A plug-in card is screwed up under a steel carrier. Before the screws go in, its rear edge needs something to snap into and rest on. Please design that catch.

Take the card's rear edge as y = 0, positive toward the card's middle, and the carrier's underside as z = 0. The card is 1.6 mm thick and its underside ends at z -6.6. It comes up from below. The carrier is 1 mm sheet and begins only at y 5. It has two 2.1 mm holes for your part, at y 10 and 16, on one line.

A 4.2 mm post stands 8.3 mm to the side of that line, at y 13. The card weighs about 0.1 kg and is changed a few times in its life, in air of up to 60 °C. One per blade, 10,000 a year.

The catch has to give way once as the card rises, then spring back under it. A strip of 0.3 mm stainless spring steel 301 does both, stamped and bent in a progressive die and tumbled to take off burrs.

Its foot lies under the carrier on two rivets. The leg drops 0.85 mm behind the card's edge, then a knee reaches about 0.7 mm under it. The face above the knee slopes at 45° and meets the card's lower corner at z -6.6. The face below slopes back as a lead-in.

The foot runs 6 mm past the carrier's edge, so it bends along with the leg. Pushing the knee back 0.7 mm strains the strip by 0.3 x 0.7 / (2 x 7.6² x (1/3 + 6/7.6)) = 0.16%, which spring temper takes easily.

The width is 11 mm, which passes the post by 0.7 mm. Bends have a 1.2 mm inside radius, four times the thickness, and the free corners are rounded.

The part in CadQuery (millimetres):

```python
"""Short clip. z = 0 is the carrier's underside; the card's rear edge lies at y = 3, so each y here is 3 more than in the brief."""

import cadquery as cq

T = 1
RIVET_D = 2
CARRIER_PATH = [(-99.8, 16), (-99.8, 35), (-95.3, 35), (-95.3, 41.9), (99.8, 41.9), (99.8, 16)]
CARRIER_Z = CARRIER_PATH[3][1] - T / 2
CARD_T = 1.6
CARD_GAP = 5
CARD_DROP = 5
CARD_Z = CARRIER_Z - CARD_GAP - CARD_T
CARD_CLIPS, CARD_CLIP_T, CARD_CLIP_RIVETS = {"long": (-80, 13, CARD_DROP), "short": (73.7, 11, 0)}, 0.3, (13, 19)


def bent_sheet(path, width, t, r):
    """Bent sheet, its path seen on edge in YZ, with inside radius r."""
    points = [cq.Vector(*p) for p in path]
    runs = [(b - a).normalized() for a, b in zip(points, points[1:])]
    lefts = [cq.Vector(-d.y, d.x) for d in runs]
    shifts = [(a + b) * (t / 2 / (1 + a.dot(b))) for a, b in zip(lefts[:1] + lefts, lefts + lefts[-1:])]
    profile = [p + s for p, s in zip(points, shifts)] + [p - s for p, s in zip(points, shifts)][::-1]
    sheet = cq.Workplane("YZ").workplane(offset=-width / 2).polyline(profile).close().extrude(width)
    for p, s, a, b in zip(points[1:], shifts[1:], lefts, lefts[1:]):
        inward = s if a.cross(b).z > 0 else s * -1
        for corner, radius in ((p + inward, r), (p - inward, r + t)):
            nearest = cq.selectors.NearestToPointSelector((0, corner.x, corner.y))
            sheet = sheet.edges("|X").edges(nearest).fillet(radius)
    return sheet


def card_clip(_, width, drop):
    """Hangs from the carrier; its knee snaps under a mezzanine card's rear edge."""
    top, knee = -CARD_CLIP_T / 2, CARD_Z - CARRIER_Z - drop
    path = [(23, top), (2, top), (2, knee + 0.8), (4, knee - 1.2), (1.2, knee - 4.5)]
    return (
        bent_sheet(path, width, CARD_CLIP_T, 4 * CARD_CLIP_T)
        .edges()
        .filter(lambda e: e.Length() < 2 * CARD_CLIP_T and e.Center().z < knee - 4)
        .fillet(2)
        .copyWorkplane(cq.Workplane("XY"))
        .pushPoints([(0, y) for y in CARD_CLIP_RIVETS])
        .hole(RIVET_D + 0.1)
    )


result = card_clip(*CARD_CLIPS["short"])
```
